Please design the removable side panel for the right hip wing of a wearable arm support. It closes an opening in the wing's outer shell and is seen in a darker colour. It carries no load except knocks.

Datum: the opening's rearmost corner line and the wing's lower edge. Dimensions are (forward, up) in mm, seen from the side.
- Opening edge, less its even gap of 0.8 mm: corners at (44, −8), (10, 44), (0, 90), (57, 124) and (112, 86), then to (182, 72). Below and ahead, the wing's own outline ends the panel.
- Surface: it continues the wing, the last of a 124 mm radius and then straight, 4° off the fore-and-aft line.
- Fixing: four M3 screws from the wearer's side, through the front cover, at about (33, 32), (102, 68), (125, 40) and (36, 96). The cover's seats for the panel lie 16 mm under the outer surface.

Indoor use. One a product, 100 a year.

The panel must carry on a sculpted surface without a step, so it is cut from the same solid form as the wing, with the same 1.8 mm wall. Sintered PA12 gives that shape without tooling. Being a separate piece, it can be painted in its own colour without masking.

Screws from the wearer's side leave the outer face clean. Four bosses, 8.6 mm across, reach 16 mm inward to the cover's seats. Each has a 4 mm hole for a melted-in M3 brass insert, so the panel can come off repeatedly. The lower three form a triangle, which keeps the panel from rocking on its seats, and the thin wall gives enough to meet the fourth. With those three alone, its top edge would hang 69 mm beyond the line through the nearest two bosses. A push of 20 N there would bend the wall in by about 11 mm: 20 × 69³ / (3 × 1,700 MPa × 117 mm⁴), for a slightly curved section 115 mm wide. That is too weak for knocks. So the fourth boss stands near the upper rear, at (36, 96). The top and rear edges then hang at most 30 mm beyond the lines through their nearest bosses, and the same push bends the wall by about 3.7 mm: 20 × 30³ / (3 × 1,700 MPa × 29 mm⁴), for a flat strip 60 mm wide. The stress there is 19 MPa, where sintered PA12 stands about 45 MPa, so the wall springs back.

The front cover's designer is asked for a fourth seat and screw well at that spot, like the other three; they pass 7 mm above the metal yoke inside the wing. This screw and the one at (102, 68) lie behind the waist belt, which has to be loosened there before the panel comes off.

The visible corners have large radii, 40 mm at the top and upper rear, 30 mm at the lower rear, and 8 mm where the edge turns forward. The outline is the opening's nominal line; the shell gives the gap. At the front and below, the panel wraps round the wing's bevelled edge and closes its tip.

The part in build123d (millimetres):

```python
"""Wing panel right, shaped as the left one and mirrored at the end.
x points to the wearer's back, y to the wearer's right, z up from the wing's lower edge. The brief's rearmost corner line lies at x = -108, so its forward sizes run from there toward -x."""

import math
from functools import cache
from build123d import *

INSERT_L = {3: 4, 4: 6}
BOSS = {3: 8.6, 4: 11}
WALL = 2
SEAM = 0.3
SPINE_R, SPINE_X, SPINE_Z = 700, -6, 260  # radius and crown of the back face
COLUMN_D = 48
COLUMN_FOOT = 203
COVER_D = 9  # depth of the covers on the wearer's side
BACK_BEVEL, FRONT_BEVEL = 12, 6
BOSS_RISE = {3: 3, 4: 0.5}
HIP_PLAN, HIP_PLAN_Z = [(400, 15.5), (124, 70.5)], 80  # radius and angle of the back face's arcs, from the middle outward
BOND_Y, BOND_FLANGE = 75, 8  # how far from the wearer's middle the wing is bonded to the hip's middle section, and the flange there
WING_D, WING_TAPER, WING_WALL = 28, (50, 200), 1.8  # the wings' depth, where it goes over from the column's, and their outer wall
HIP_ROWS = [(32, 245, -32, 245), (32, 225, -32, 225), (32, 205, -32, 205), (35, 178, -38, 150), (43, 152, -48, 80), (56, 134, -44, 16), (75, 123, -12, 0),
            (103, 118, 52, 0), (142, 117, 126, 0), (190, 121, 190, 0), (237, 132, 237, 1), (273, 143, 273, 4), (299, 138, 297, 8), (320, 120, 314, 11),
            (333, 92, 329, 14), (347, 72, 343, 17), (363, 57, 357, 20)]
HIP_SCREWS = [(31, 156, 3), (50, 122, 3), (101, 103, 3), (100, 13, 3), (277, 127, 4), (311, 104, 4)]  # way round, height, thread
PANEL = [(-290, 72, 0), (-220, 86, 8), (-165, 124, 40), (-108, 90, 40), (-118, 44, 30), (-152, -8, 0), (-290, -8, 0)]  # from the side: x, z, corner radius
PANEL_SCREWS = [(245, 32), (339, 40), (316, 68), (250, 96)]  # way round, height; the last one holds the upper rear against knocks
FLIP = Rot(180, 0, 0)
ALONG_Y = Plane.XZ  # sketch in x and z; heights run toward -y


def sin(degrees):
    return math.sin(math.radians(degrees))


def cos(degrees):
    return math.cos(math.radians(degrees))


def tan(degrees):
    return math.tan(math.radians(degrees))


def profile(*corners):
    """A sketch through corners (x, y) or (x, y, radius)."""
    points, runs = [Vector(*corner[:2]) for corner in corners], []
    for k, corner in enumerate(corners):
        here, r = points[k], corner[2] if len(corner) > 2 else 0
        back, on = (points[k - 1] - here).normalized(), (points[(k + 1) % len(points)] - here).normalized()
        half = back.get_angle(on) / 2
        runs.append([here + back * (r / tan(half)), here + (back + on).normalized() * (r / sin(half) - r), here + on * (r / tan(half))] if r else [here])
    edges = []
    for run, following in zip(runs, runs[1:] + runs[:1]):
        edges += [Edge.make_three_point_arc(*run)] if len(run) > 1 else []
        edges += [Edge.make_line(run[-1], following[0])] if (run[-1] - following[0]).length > 1e-6 else []
    return Face(Wire(edges))


def oblong(x0, x1, y0, y1, r=0):
    return profile((x0, y0, r), (x1, y0, r), (x1, y1, r), (x0, y1, r))


def peg(on, d, z0, z1):
    return Solid.make_cylinder(d / 2, abs(z1 - z0), on.offset(min(z0, z1)))


def slab(sketch, z0, z1, on=Plane.XY):
    return Solid.extrude(on.offset(z0) * sketch, on.z_dir * (z1 - z0))


def back_x(z):
    return SPINE_X - SPINE_R + math.sqrt(SPINE_R ** 2 - (z - SPINE_Z) ** 2)


def wrap(way, z, depth=0):
    """The point that lies so far round the hip to the left, at height z, and so deep under the back face."""
    ahead, out, turn, left = 0, 0, 0, abs(way)
    for r, angle in HIP_PLAN:
        step = min(angle, math.degrees(left / r))
        ahead, out = ahead + r * (cos(turn) - cos(turn + step)), out + r * (sin(turn + step) - sin(turn))
        turn, left = turn + step, left - r * math.radians(step)
    lean = (back_x(z) - back_x(HIP_PLAN_Z)) * cos(90 * turn / sum(angle for _, angle in HIP_PLAN))
    return Vector(back_x(HIP_PLAN_Z) + lean - ahead - left * sin(turn) - depth * cos(turn), -math.copysign(1, way) * (out + left * cos(turn) - depth * sin(turn)), z)


def frame_depth(way):
    t = min(max((abs(way) - WING_TAPER[0]) / (WING_TAPER[1] - WING_TAPER[0]), 0), 1)
    return COLUMN_D + (WING_D - COLUMN_D) * t * t * (3 - 2 * t)


def frame_section(row, slants, cover, wall):
    """The outline across one row of the back shell or of the cover; with a wall, that of the room inside."""
    top, bottom = Vector(*row[:2]), Vector(*row[2:])
    span = (bottom - top).length

    def point(along, under):
        spot = top + (bottom - top) * (along / span)
        deep = frame_depth(spot.X)
        under = (COVER_D - SEAM if cover else deep - COVER_D) + bool(wall) if under is None else under
        return wrap(spot.X, spot.Y, deep - under if cover else under)

    bevel = (FRONT_BEVEL if cover else BACK_BEVEL) - 0.6 * wall
    corner = [(wall + bevel * a, wall + bevel * b) for a, b in ((0, 1), (0, 0.7), (0.38, 0.38), (0.7, 0), (1, 0))]
    first, last = [(a * slants[0], b) for a, b in corner], [(span - a * slants[1], b) for a, b in corner[::-1]]
    across = lambda a, b, under: Edge.make_spline([point(a + (b - a) * k / 4, under) for k in range(5)], parameters=list(range(5)))
    return Wire([Edge.make_line(point(first[0][0], None), point(*first[0])), Edge.make_bezier(*(point(*p) for p in first)), across(first[-1][0], last[0][0], wall),
                 Edge.make_bezier(*(point(*p) for p in last)), Edge.make_line(point(*last[-1]), point(last[-1][0], None)), across(last[-1][0], first[0][0], None)])


def eased(rows, parts=3):
    """More rows, on curves that pass through the given ones and never overshoot them."""
    rates = [[v - u for u, v in zip(a, b)] for a, b in zip(rows, rows[1:])]
    slopes = [rates[0], *([2 * p * q / (p + q) if p * q > 0 else 0 for p, q in zip(a, b)] for a, b in zip(rates, rates[1:])), rates[-1]]
    return [[(1 + 2 * t) * (1 - t) ** 2 * a + t * (1 - t) ** 2 * p + t * t * (3 - 2 * t) * b + t * t * (t - 1) * q for a, b, p, q in zip(rows[k], rows[k + 1], slopes[k], slopes[k + 1])]
            for k in range(len(rates)) for t in (n / parts for n in range(parts))] + [rows[-1]]


@cache
def hip_body(cover=False, wall=0):
    """The left wing, flowing out of the foot of the column on the wearer's back; it runs on past the middle."""
    rows = eased(HIP_ROWS)
    rows[-1] = [v - wall * (k % 2 == 0) for k, v in enumerate(rows[-1])]
    wires = []
    for k, row in enumerate(rows):
        before, after, across = rows[max(k - 1, 0)], rows[min(k + 1, len(rows) - 1)], Vector(*row[2:]) - Vector(*row[:2])
        slants = [1 / max(sin(across.get_angle(Vector(*after[i:i + 2]) - Vector(*before[i:i + 2]))), 0.5) for i in (0, 2)]
        wires.append(frame_section(row, slants, cover, wall))
    return Solid.make_loft(wires)


def on_seam(way, z, d=3):
    """Where the bosses of shell and cover meet; z points outward."""
    return Plane(wrap(way, z, frame_depth(way) - COVER_D - BOSS_RISE[d]), (0, 0, 1), wrap(way, z) - wrap(way, z, 1))


def insert_hole(on, d, mouth=0):
    return peg(on, d + 1, mouth + 1, mouth - INSERT_L[d] - 1)


def hip_stretch(y0, y1):
    return slab(oblong(-400, 100, y0, y1), -20, COLUMN_FOOT)


def bond_rib():
    return hip_stretch(-BOND_Y - WALL, WALL - BOND_Y)


def panel_prism(gap):
    outline = profile(*PANEL)
    return slab(Face(outline.outer_wire().offset_2d(gap)) if gap else outline, 100, 300, ALONG_Y)


@cache
def wing():
    """The left wing's back shell with its bosses, before the panel is parted from it."""
    bosses = [peg(on_seam(way, z, d), BOSS[d], 0, COLUMN_D) for way, z, d in HIP_SCREWS + [(*spot, 3) for spot in PANEL_SCREWS]]
    top = next(z for way, z, _, _ in HIP_ROWS if way >= BOND_Y)
    window = Solid.make_loft([frame_section((BOND_Y + way, top, BOND_Y + way, 0), (1, 1), False, BOND_FLANGE) for way in (-10, 5, 20)])
    return hip_body() - hip_body(wall=WING_WALL).cut(bond_rib(), *bosses) - window


@cache
def make_wing_panel_left():
    with BuildPart() as panel:
        add(wing())
        add(panel_prism(0), mode=Mode.INTERSECT)
        add([insert_hole(Plane(on_seam(*spot).location * FLIP), 3) for spot in PANEL_SCREWS], mode=Mode.SUBTRACT)
    return panel.part


def point(frame, *at):
    return list((frame * Pos(*at)).position)


part = make_wing_panel_left()

with BuildPart() as twin:
    add(part.mirror(Plane.XZ))

result = twin.part
```
